This lid closes the parachute well in the back of a foam survey airplane. When its latch lets go, a spring throws it open.

Datum: a point on the centre line of the flat seat floor.

- The seat runs from 71 mm ahead to 73 mm behind and is 92 mm wide, with 14 mm corners. Its walls lean out 5°, and its ends fall back 3° to each side of the centre line.
- The airplane's skin is 16 to 18 mm above the floor on the centre line, and about 11 mm at the sides.
- Hinge axis: 79 mm behind and 21 mm above the floor, about 3.5 mm above the skin. Two bought hinge points sit 20 mm each side of centre; their 4.5 mm shanks reach 21 mm from the axis.
- A latch catch with a 28 x 14 mm flange is glued underneath, 55 mm ahead and 9 mm to the right.
- The spring pushes with 5 N, 14 mm behind the datum.
- It must swing 181° without rubbing.
- Outdoors; 2,000 a year.

With only 5 N to throw it, the lid has to be light. I mould it from EPO beads at about 30 g/L; some 0.20 L of foam weighs 6 g. Its top follows the airplane's skin and its underside is flat, which gives the catch a full glue face and the spring a smooth one.

The gap is 1 mm all round. Because the hinge axis is above the floor, the front edge first moves forward as it rises and comes about 0.2 mm nearer the leaning wall. That leaves nearly 0.8 mm.

The axis is also above the skin, so a level hinge hole would miss the foam. The two 4.6 mm holes slope down 38° into the lid and end with about 6 mm of foam beneath them. They are drilled after moulding, as they lie across the mould's opening.

The part in build123d (millimetres):

```python
"""Parachute hatch, drawn in the airplane's frame: x to the left, y aft from the nose, z up.

The datum on the seat floor lies at (0, 504, 24); the floor slopes 2° down toward the tail.
"""

import math
from functools import cache
from build123d import *

FOAM_DRAFT = 3
GLUE = 0.05
POCKET_REACH = 40
FUSELAGE = [
    (0, -47, -33, 9, 2, 2), (4, -60, -20, 25, 2, 2), (14, -74, -7, 42, 2.2, 2.1),
    (32, -88, 6, 57, 2.4, 2.2), (60, -101, 18, 69, 2.6, 2.3), (100, -113, 28, 77, 2.8, 2.4),
    (150, -122, 35, 79, 2.9, 2.5), (215, -127, 40, 79, 3, 2.5), (290, -129, 43, 79, 3, 2.5),
    (370, -129, 43, 79, 3, 2.5), (450, -124, 42, 78, 3, 2.5), (530, -110, 41, 73, 3, 2.5),
    (610, -88, 38, 65, 3, 2.5), (690, -74, 29, 58, 3, 2.5), (770, -67, 17, 56, 3, 2.5),
    (850, -63, 9, 58, 3, 2.5), (920, -60, 7, 58, 3, 2.5), (980, -55, 2, 52, 2.8, 2.4),
    (1020, -48, -6, 36, 2.4, 2.2), (1042, -41, -15, 20, 2, 2), (1050, -33, -23, 7, 2, 2),
]
CHUTE_HATCH = (Pos(0, 504, 24) * Rot(-2, 0, 0), 132, 5, 7)
HATCH_HALF = 46
HATCH_CORNER = 14
HATCH_DRAFT = 5
CHUTE_HINGE = Pos(0, 584, 42.5) * Rot(-2, 0, 0)
CHUTE_KNUCKLES = [CHUTE_HINGE * Pos(x, 0, 0) for x in (-20, 20)]
INTO_LID = Rot(218, 0, 0)
CHUTE_SEAM = 1  # all round its hatch, which must swing out without rubbing
SHANK_D = 4.5
HINGE_HOLE_DEPTH = 21.5
AFT = Rot(-90, 0, 0)
ON = (Align.CENTER, Align.CENTER, Align.MIN)


def gabled(half, front, back, more=0):
    """A plan symmetric about the airplane's centre line, its ends falling back toward both sides."""
    half, front, back, lean = half + more, front - more, back + more, half * math.tan(math.radians(FOAM_DRAFT))
    return [(-half, front + lean), (0, front), (half, front + lean), (half, back - lean), (0, back), (-half, back - lean)]


def prism(plane, outline, depth, draft=0, corner=0, more=0):
    """An outline on a plane, grown by more, and extruded with draft."""
    with BuildPart() as body:
        with BuildSketch(plane) as plan:
            Polygon(*outline, align=None)
            if corner:
                fillet(plan.vertices(), corner)
            if more:
                offset(amount=more, kind=Kind.INTERSECTION)
        extrude(amount=depth, taper=draft)
    return body.part


def tube(outside, bore, length):
    with BuildPart() as piece:
        Cylinder(outside / 2, length, align=ON)
        if bore:
            Hole(bore / 2)
    return piece.part


def ring(y, bottom, top, half, above, below, widest=None):
    """A full oval across the airframe."""
    mid = (bottom + top) / 2 if widest is None else widest
    points = []
    for angle in range(210, 570, 15):
        across, up = math.cos(math.radians(angle)), math.sin(math.radians(angle))
        high, power = (top - mid, above) if up > 0 else (mid - bottom, below)
        reach = (abs(across) ** power + abs(up) ** power) ** (-1 / power)
        points.append(Vector(half * reach * across, y, mid + high * reach * up))
    return Face(Wire([Edge.make_spline(points, periodic=True, parameters=list(range(25)))]))


@cache
def hull():
    with BuildPart() as body:
        loft([ring(*row) for row in FUSELAGE])
    return body.part


def hatch_seat(hatch, play=0):
    place, length, front, back = hatch
    outline = gabled(HATCH_HALF, -length / 2 - front, length / 2 + back, -play)
    return place * prism(Plane.XY, outline, POCKET_REACH, -HATCH_DRAFT, HATCH_CORNER)


def shank_holes(knuckles, toward, hinge=Pos()):
    """Places of the holes for hinge points, with z along the shank."""
    return [hinge * knuckle * toward for knuckle in knuckles]


LID_SHANKS = shank_holes(CHUTE_KNUCKLES, INTO_LID * AFT)


def shank_bores(places):
    return [place * Pos(0, 0, -SHANK_D) * tube(SHANK_D + 2 * GLUE, 0, HINGE_HOLE_DEPTH + SHANK_D) for place in places]


def chute_hatch_blank():
    with BuildPart() as lid:
        add(hull())
        add(hatch_seat(CHUTE_HATCH, CHUTE_SEAM), mode=Mode.INTERSECT)
    return lid.part


blank = chute_hatch_blank()
pockets = shank_bores(LID_SHANKS)

with BuildPart() as piece:
    add(blank)
    for cut in pockets:
        add(cut, mode=Mode.SUBTRACT)

result = piece.part
```
